On a desktop robot arm this lever runs from the shoulder servo to the elbow, 80 mm away. All distances are from the shoulder axis along the lever. The servo's horn lies flat against one face, with holes for 2.2 mm tapping screws at 8.5 and 14 mm, and the 4 mm head of its centre screw stands 1.6 mm proud on the axis. A web that drives a second lever alongside plugs in with 4.5 x 3 mm tabs at 28 and 42 mm and an M3 screw at 35. The elbow's links turn on an M3 screw held in this lever at 80 mm, and a cable tie may be wanted near the elbow. The servo stalls at 0.14 N m. One goes into each arm, 2,000 a year.

The load bends the lever in its own plane, so a flat bar on edge suits it. I laser-cut it from 3 mm acrylic, 10 mm wide with round ends.

The width comes from the web's slots. They are 3.3 mm high, so more than 3 mm of sheet stays above and below each. Even if the full stall torque of 140 N mm reached that section, its modulus of about 47 mm³ would keep the stress at 3 MPa.

At the shoulder the bar swells to a 13 mm hub round a 4.2 mm hole, which lets the centre screw and its head through once the lever and its horn are on the servo. The two horn screws go in before that, from the horn's side. They bite in 1.7 mm pilots, which are drilled, and it is they that centre the lever.

The elbow hole is 2.6 mm, so the pivot screw forms its thread through the full 3 mm and stays fixed while the links turn on it. A 5 x 3 mm slot at 67 mm takes the tie.

The model, in CadQuery:

```python
"""Right upper arm."""

import cadquery as cq

T = 3  # extruded acrylic sheet, within 0.15
RUN_HOLE = 3.2  # an M3 screw passes or turns in it
TIGHT_HOLE = 2.6  # an M3 screw forms its thread in it
PLAY = 0.2  # along a tab in its slot, and on each face of a pivot, where the screw sets it
SHEET_PLAY = 0.3  # over the thickness of a tab
RELIEF = 0.4  # radius in the corners of a tab slot
HORN_SCREWS = (8.5, 14)  # from the output, on a long arm
HORN_PILOT = 1.7  # drilled for a 2.2 tapping screw
HORN_CENTRE = 4.2  # fits over the head of the centre screw
LINK = 80  # between the pivots of upper arms, forearms and rods
ARM_W = 10
HUB_D = 13
WEB_RIGHT = 35
WEB_TAB = 4.5
WEB_TAB_PITCH = 14
TIE_SLOT = (5, 3)
ARM_TIE_AT = 67


def tab_slot(length, width):
    """The slot for a tab of that section, with its corners relieved."""
    length, width = (size + (SHEET_PLAY if size == T else PLAY) for size in (length, width))
    return (
        cq.Workplane("XY")
        .rect(length, width)
        .extrude(T)
        .rarray(length - RELIEF, width - RELIEF, 2, 2)
        .circle(RELIEF)
        .extrude(T)
    )


def bar(start, end, width):
    """A round-ended bar along x, between two pivots."""
    return (
        cq.Workplane("XY")
        .pushPoints([((start + end) / 2, 0)])
        .slot2D(end - start + width, width)
        .extrude(T)
    )


def upper_arm(web_at):
    """What both upper arms share: the web's slots and screw, a slot for a cable tie and the elbow pivot."""
    slot = tab_slot(WEB_TAB, T)
    tie_slot = cq.Workplane("XY").rect(*TIE_SLOT).extrude(T).edges("|Z").fillet(0.5)
    return (
        bar(0, LINK, ARM_W)
        .pushPoints([(web_at, 0)])
        .circle(RUN_HOLE / 2)
        .cutBlind(T)
        .cut(slot.translate((web_at - WEB_TAB_PITCH / 2, 0, 0)))
        .cut(slot.translate((web_at + WEB_TAB_PITCH / 2, 0, 0)))
        .cut(tie_slot.translate((ARM_TIE_AT, 0, 0)))
        .pushPoints([(LINK, 0)])
        .circle(TIGHT_HOLE / 2)
        .cutBlind(T)
    )


hub = cq.Workplane("XY").circle(HUB_D / 2).extrude(T)
arm = (
    upper_arm(WEB_RIGHT)
    .union(hub)
    .pushPoints([(0, 0)])
    .circle(HORN_CENTRE / 2)
    .cutBlind(T)
    .pushPoints([(x, 0) for x in HORN_SCREWS])
    .circle(HORN_PILOT / 2)
    .cutBlind(T)
)

result = arm
```
